Design the sliding jaw that a wedge plunger draws inward in a power chuck. Sizes are from the chuck axis and body face, jaw open.
- Guideway: neck 35 wide, with 1.6 bevels at its foot; rib space 56 wide, 18 to 34 deep, out to the rim at radius 105. The floor opens into the plunger's bore, radius 65, and a pocket 33 wide and 40 deep runs on from there to 76 off the axis, for the hook's root. Sprung 8 mm ball in its floor at radius 93.
- Plunger: front 30 deep, 28 long, moves 16 back. Its T-groove slopes 13° outward to the rear: floor at radius 33 in front, 11 deep, 35.5 wide between the centres of 11.2 round ends, throat 19 with 2.5 bevels. The lips reach radius 61. The ring bolted behind it has notches for the hook, 43 wide, from radius 40.5 outward; in the ring's front 7.5 they run right in to its bore.
- Cover: underside 8 deep, inside radius 34. Its sleeve, 55.7 across, runs down inside the jaws to 51.5 deep.
- Top jaw: 1.5 x 60° serration, 14 slot.
- T-nut: head 20 x 8.5, 20.5 high in all, 46 long.

The jaw moves in 3.7 and grips with 28.7 kN, 20 ahead of the face; the wedge pulls with 38 kN. It is greased each shift through an M6 nipple, among chips. 9,000 a year, a million clampings each.

Sliding under 38 kN calls for a hard skin on a tough core: 20MnCr5, forged, milled, case-hardened, and ground on ways and wedge faces.

The hook's head is 35 wide and 11 thick on an 18 web. It bears 4.7 wide on each lip over at least 22 of length: 38,000 / (2 × 4.7 × 22) = 184 N/mm². Roots are R16 behind the hook and R3 between head and web, because bending peaks there; I estimate up to 610 N/mm², still to be tested. The head thickens by 0.3° toward its tip, so it bears along its length when the jaw bends.

The ribs run about 72 long, from 32 off the axis out to the rim, against tipping. They taper beside the hook.

The T-slot is blind at its inner end, so it leads no chips to the wedge. A step 8.15 deep slides under the cover. From the sunk nipple, drillings feed closed grooves on sole, rib tops and wedge. Lead-ins of 1.5 on the tip help the plunger to find the hook.

The part in CadQuery (millimetres):

```python
"""Master jaw."""

import cadquery as cq
from math import asin, cos, radians, sin, tan

PLAY = 0.04  # ground sliding fits
SIDE_GAP = 0.3  # a side, between faces that only pass each other
CHAMFER = 1
BODY_D, BODY_L = 210, 91
BORE_Z = -30
WAY_W, RIB_W, RIB_Z, FLOOR_Z = 35, 56, -18, -34  # T guideway
RIB_R = 1.5
MARK_X, MARK_L, MARK_DEPTH = 89, 6, 0.3  # stroke marks
SLOPE = 13
WEDGE_X = 33  # groove floor at the plunger's front
HEAD_T, HEAD_W, WEB_W = 11, 35, 18  # head and web of the hook
WEB_R = 3
LIP_X = 61
LEAD_IN = 1.5  # on the hooks' tips and the lips' mouths
HEAD_TAPER = 0.3  # degrees: thicker at its tip, the head bears along its length when the jaw bends
RATIO = tan(radians(SLOPE))
TOOTH_PITCH, TOOTH_ANGLE, CREST = 1.5, 60, 0.4
ROOT = TOOTH_PITCH / 4 / tan(radians(TOOTH_ANGLE / 2))
FLANK = (ROOT + CREST) * tan(radians(TOOTH_ANGLE / 2))
TOOTH_GAP = [(0, -ROOT), (FLANK, CREST), (-FLANK, CREST), (0, -ROOT)]
MESH_Z = 1.5  # pitch plane of the teeth
SLOT_W = 14
JAW_OUT, JAW_L = 106, 67.5
JAW_IN = JAW_OUT - JAW_L
TEE_W, TEE_TOP, TEE_FLOOR, TEE_BEVEL = 21, -6.5, -15.5, 2  # takes the trade's T-nut for jaw 8 in
TEE_END, TEE_END_R = 35, 10  # the slot is blind, and leads no chips to the wedge
HOOK_IN, HOOK_OUT, HOOK_Z, HOOK_R = 32, 59, -71, 16
EAR_Z, EAR_W, EAR_L = BORE_Z + 0.5, 45, 22  # the ribs taper on beside the hook, ahead of the plunger
EAR_DROP = 0.04  # their tops run off, and bear evenly when the jaw tips
FLUTE_X, FLUTE_Z, FLUTE_R = LIP_X + 0.5, -26.5, 4.2  # takes the plunger's lip
SOLE_Z, SHOULDER_Z = FLOOR_Z + PLAY / 2, RIB_Z - PLAY / 2
TOE_X, TOE_Z = HOOK_OUT + HOOK_R, SOLE_Z - SIDE_GAP  # where the hook's root runs out
SOLE_RELIEF, SOLE_RELIEF_W, SOLE_RELIEF_X = 0.5, 20, 97
DRAIN_Y, DRAIN_DEPTH, DRAIN_L = 15, 1, 18  # spent grease and dirt leave the sole here
NIPPLE_Z, NIPPLE_CBORE, NIPPLE_SINK = -24.5, 15, 12
NIPPLE_M = 6
NIPPLE_TAP = 8
GREASE_MAIN_D, GREASE_MAIN_L, GREASE_D = 5, 42, 3
GREASE_X, GREASE_Y = 83, 22  # feeds and grooves of the ways
GREASE_RIB_IN, GREASE_SOLE_IN, GREASE_OUT = 44, 75, 97  # the grooves end short of all edges
GREASE_HOOK_D, GREASE_HOOK_Y, GREASE_HOOK_Z = 2, 14, -54  # the plunger covers these outlets over the whole stroke
GREASE_HOOK_X = WEDGE_X + (BORE_Z - GREASE_HOOK_Z) * RATIO
GREASE_SLANT, GREASE_SLANT_D, GREASE_SLANT_L = 45, 3.5, 41  # from the hook's inner face to the main passage
GREASE_BALL, GREASE_LIFT = 2.5, 0.4  # the grooves' round, and its centre above the face
RIB_GROOVES = [[(x, y, SHOULDER_Z + GREASE_LIFT) for x in (GREASE_RIB_IN, GREASE_OUT)] for y in (GREASE_Y, -GREASE_Y)]
SOLE_GROOVES = [[(x, y, SOLE_Z - GREASE_LIFT) for x in (GREASE_SOLE_IN, GREASE_OUT)] for y in (GREASE_Y, -GREASE_Y)]
SOLE_GROOVES += [[(GREASE_X, y, SOLE_Z - GREASE_LIFT) for y in (GREASE_Y, -GREASE_Y)]]
HOOK_GROOVE = [(GREASE_HOOK_X - GREASE_LIFT, y, GREASE_HOOK_Z) for y in (GREASE_HOOK_Y, -GREASE_HOOK_Y)]
COVER_T = 8
CHIP_GAP = 0.15  # under the cover, where it laps the jaw
STEP_Z = -COVER_T - CHIP_GAP
GREASE_MOUTH = cq.Plane(
    (GREASE_HOOK_X, 0, GREASE_HOOK_Z), (0, 1, 0), (sin(radians(GREASE_SLANT)), 0, cos(radians(GREASE_SLANT)))
)


def wedge_plane(z):
    """Across the sloping groove of a plunger whose front is at z: x rises from the groove's floor."""
    s, c = sin(radians(SLOPE)), cos(radians(SLOPE))
    return cq.Plane((WEDGE_X, 0, z), (c, 0, s), (-s, 0, c))


def inner_plane():
    """On the front of a hook's head, where the groove's floor pushes."""
    return cq.Plane(cq.Location(wedge_plane(BORE_Z)) * cq.Location((PLAY / 2, 0, 0)))


def flank_plane():
    """Like the wedge plane, but on the back of a hook's head, where the lips pull."""
    length = (BORE_Z - HOOK_Z) / cos(radians(SLOPE)) + HEAD_T * RATIO
    tip = cq.Location(wedge_plane(BORE_Z)) * cq.Location((HEAD_T - PLAY / 2, 0, -length))
    return cq.Plane(tip * cq.Location((0, 0, 0), (0, 1, 0), -HEAD_TAPER) * cq.Location((0, 0, length)))


def slope_x(plane, z):
    """Where a wedge face crosses a height."""
    return plane.origin.x + (z - plane.origin.z) * plane.zDir.x / plane.zDir.z


def tooth_gaps(end, length):
    return [end - i * TOOTH_PITCH for i in range(int(length / TOOTH_PITCH) + 1)]


def master_jaw_plan(start, width, corner=CHAMFER):
    """Neck or ribs, whose outer end is curved like the body."""
    r = BODY_D / 2
    angle = asin(width / 2 / r)
    side_x = JAW_OUT - r + r * cos(angle) - corner
    arc_x, arc_y = JAW_OUT - r + r * cos(angle - corner / r), r * sin(angle - corner / r)
    return (
        cq.Workplane("XY")
        .moveTo(start, -width / 2)
        .lineTo(side_x, -width / 2)
        .lineTo(arc_x, -arc_y)
        .threePointArc((JAW_OUT, 0), (arc_x, arc_y))
        .lineTo(side_x, width / 2)
        .lineTo(start, width / 2)
        .close()
    )


def rib_envelope():
    ribs = master_jaw_plan(HOOK_IN, RIB_W - 2 * SIDE_GAP).extrude(BODY_L, both=True)
    for side in (1, -1):
        corner = [(HOOK_IN, side * EAR_W / 2), (HOOK_IN + EAR_L, side * RIB_W / 2), (HOOK_IN, side * RIB_W / 2)]
        ribs = ribs.cut(cq.Workplane("XY").polyline(corner).close().extrude(BODY_L, both=True))
    return ribs


def flute_outline():
    """Seen from the side: up the head's flank, over the plunger's lip and out along the sole."""
    low, out, flank = HOOK_Z - HOOK_R, TOE_X + 2 * WEB_R, flank_plane()
    return (
        cq.Workplane("XZ", origin=(0, -WEB_W / 2, 0))
        .moveTo(slope_x(flank, low), low)
        .lineTo(out, low)
        .lineTo(out, SOLE_Z)
        .lineTo(FLUTE_X + CHAMFER, SOLE_Z)
        .tangentArcPoint((-CHAMFER, CHAMFER))
        .lineTo(FLUTE_X, FLUTE_Z)
        .lineTo(slope_x(flank, FLUTE_Z), FLUTE_Z)
        .close()
    )


def grease_groove(start, end):
    """The track of a ball between two of its centres."""
    run = cq.Vector(end) - cq.Vector(start)
    r = GREASE_BALL / 2
    return (
        cq.Workplane(cq.Plane(start, run, (0, 0, 1)))
        .moveTo(-r, 0)
        .threePointArc((-r * cos(radians(45)), -r * sin(radians(45))), (0, -r))
        .lineTo(run.Length, -r)
        .tangentArcPoint((r, r))
        .close()
        .revolve(360, (0, 0, 0), (1, 0, 0))
    )


flank, inner = flank_plane(), inner_plane()

# ribs, and the step that slides under the cover
neck_y = (WAY_W - PLAY) / 2
section = (
    cq.Workplane("YZ", origin=(HOOK_IN + EAR_L, 0, 0))
    .moveTo(-RIB_W / 2, SOLE_Z)
    .lineTo(RIB_W / 2, SOLE_Z)
    .lineTo(RIB_W / 2, SHOULDER_Z)
    .lineTo(neck_y + RIB_R, SHOULDER_Z)
    .tangentArcPoint((-RIB_R, RIB_R))
    .lineTo(neck_y, STEP_Z)
    .lineTo(-neck_y, STEP_Z)
    .lineTo(-neck_y, SHOULDER_Z + RIB_R)
    .tangentArcPoint((-RIB_R, -RIB_R))
    .lineTo(-RIB_W / 2, SHOULDER_Z)
    .close()
)
ears = cq.Solid.extrudeLinear(cq.Face.makeFromWires(section.val()), cq.Vector(-2 * EAR_L, 0, -2 * EAR_DROP))
jaw = section.extrude(JAW_L).union(cq.Workplane(obj=ears))

# neck
jaw = jaw.union(
    cq.Workplane("XY", origin=(JAW_IN, 0, TEE_FLOOR)).box(
        JAW_L, WAY_W - PLAY, MESH_Z + CREST - TEE_FLOOR, centered=(False, True, False)
    )
)
jaw = jaw.intersect(rib_envelope())

# bevels on the neck's outer end
jaw = jaw.cut(
    cq.Workplane("XY", origin=(JAW_OUT, 0, SHOULDER_Z))
    .rect(5 * CHAMFER, RIB_W)
    .extrude(JAW_L)
    .cut(master_jaw_plan(HOOK_IN, WAY_W - PLAY).extrude(BODY_L, both=True))
)

# room for the plunger
jaw = jaw.cut(
    cq.Workplane("XY", origin=(HOOK_IN, 0, EAR_Z)).rect(2 * (HOOK_OUT - HOOK_IN), RIB_W).extrude(-JAW_L)
)

# hook
jaw = jaw.union(
    cq.Workplane("XZ")
    .moveTo(HOOK_IN, EAR_Z)
    .lineTo(HOOK_IN, HOOK_Z)
    .lineTo(HOOK_OUT, HOOK_Z)
    .lineTo(HOOK_OUT, TOE_Z - HOOK_R)
    .tangentArcPoint((HOOK_R, HOOK_R))
    .lineTo(TOE_X, EAR_Z)
    .close()
    .extrude(HEAD_W / 2, both=True)
)
jaw = jaw.cut(cq.Workplane(inner).center(-JAW_L / 2, 0).box(JAW_L, RIB_W, 2 * BODY_L))

# A flute in each side leaves the hook's head and web
flute = (
    flute_outline()
    .extrude(RIB_W / 2)
    .edges("|Y and >Z")
    .fillet(FLUTE_R)
    .faces(">Y")
    .edges()
    .fillet(WEB_R)
)
jaw = jaw.cut(flute).cut(flute.mirror("XZ"))

# lead-ins
jaw = jaw.cut(
    cq.Workplane("XZ")
    .pushPoints(
        [
            (slope_x(face, HOOK_Z + LEAD_IN) + side * (HEAD_T - LEAD_IN), HOOK_Z)
            for face, side in ((inner, -1), (flank, 1))
        ]
    )
    .polygon(4, 2 * HEAD_T)
    .extrude(HEAD_W, both=True)
)

# T-slot
tee = (
    cq.Workplane("XY", origin=(TEE_END, 0, TEE_FLOOR))
    .box(2 * JAW_L, TEE_W, TEE_TOP - TEE_FLOOR, centered=(False, True, False))
    .edges("|Z")
    .fillet(TEE_END_R)
    .faces("<Z")
    .edges()
    .chamfer(TEE_BEVEL)
)
slot = cq.Workplane("XY", origin=(0, 0, STEP_Z)).rect(BODY_D + JAW_L, SLOT_W).extrude(JAW_L)
jaw = jaw.cut(tee).cut(slot)

# serration
teeth = cq.Sketch().push([(x, MESH_Z) for x in tooth_gaps(JAW_OUT, JAW_L)]).polygon(TOOTH_GAP)
jaw = jaw.cut(cq.Workplane("XZ").placeSketch(teeth).extrude(WAY_W, both=True))

# stroke mark; set on the ring groove in the body's face, at radius 82.5, it places the hook for the plunger
jaw = jaw.cut(
    cq.Workplane("XY")
    .center(MARK_X, (WAY_W - PLAY) / 2)
    .polygon(4, 2 * MARK_DEPTH)
    .extrude(MARK_L / 2, both=True)
)

# the heel bears on two lands
jaw = jaw.cut(
    cq.Workplane("XY", origin=(JAW_OUT, 0, SOLE_Z))
    .slot2D(2 * (JAW_OUT - SOLE_RELIEF_X) + SOLE_RELIEF_W, SOLE_RELIEF_W)
    .extrude(SOLE_RELIEF)
)
jaw = jaw.cut(
    cq.Workplane("YZ", origin=(JAW_OUT, 0, 0))
    .pushPoints([(DRAIN_Y, SOLE_Z), (-DRAIN_Y, SOLE_Z)])
    .polygon(4, 2 * DRAIN_DEPTH)
    .extrude(-DRAIN_L)
)

# Grease runs from the nipple to the sole, the rib tops and both wedge faces, and leaves only through their fits
for diameter, depth in (
    (GREASE_MAIN_D, GREASE_MAIN_L),
    (NIPPLE_CBORE, NIPPLE_SINK),
    (NIPPLE_M, NIPPLE_SINK + NIPPLE_TAP),
):
    jaw = jaw.cut(cq.Workplane("YZ", origin=(JAW_OUT, 0, NIPPLE_Z)).circle(diameter / 2).extrude(-depth))
for y, top in ((0, NIPPLE_Z), (GREASE_Y, RIB_Z), (-GREASE_Y, RIB_Z)):
    jaw = jaw.cut(cq.Workplane("XY", origin=(GREASE_X, y, SOLE_Z)).circle(GREASE_D / 2).extrude(top - SOLE_Z))
for start, end in SOLE_GROOVES + RIB_GROOVES + [HOOK_GROOVE]:
    jaw = jaw.cut(grease_groove(start, end))
jaw = jaw.cut(cq.Workplane(GREASE_MOUTH).circle(GREASE_SLANT_D / 2).extrude(GREASE_SLANT_L, both=True))
jaw = jaw.cut(
    cq.Workplane("YZ", origin=(GREASE_HOOK_X, 0, 0))
    .pushPoints([(y, GREASE_HOOK_Z) for y in (GREASE_HOOK_Y, -GREASE_HOOK_Y)])
    .circle(GREASE_HOOK_D / 2)
    .extrude(3 * HEAD_T / 2, both=True)
)

result = jaw
```
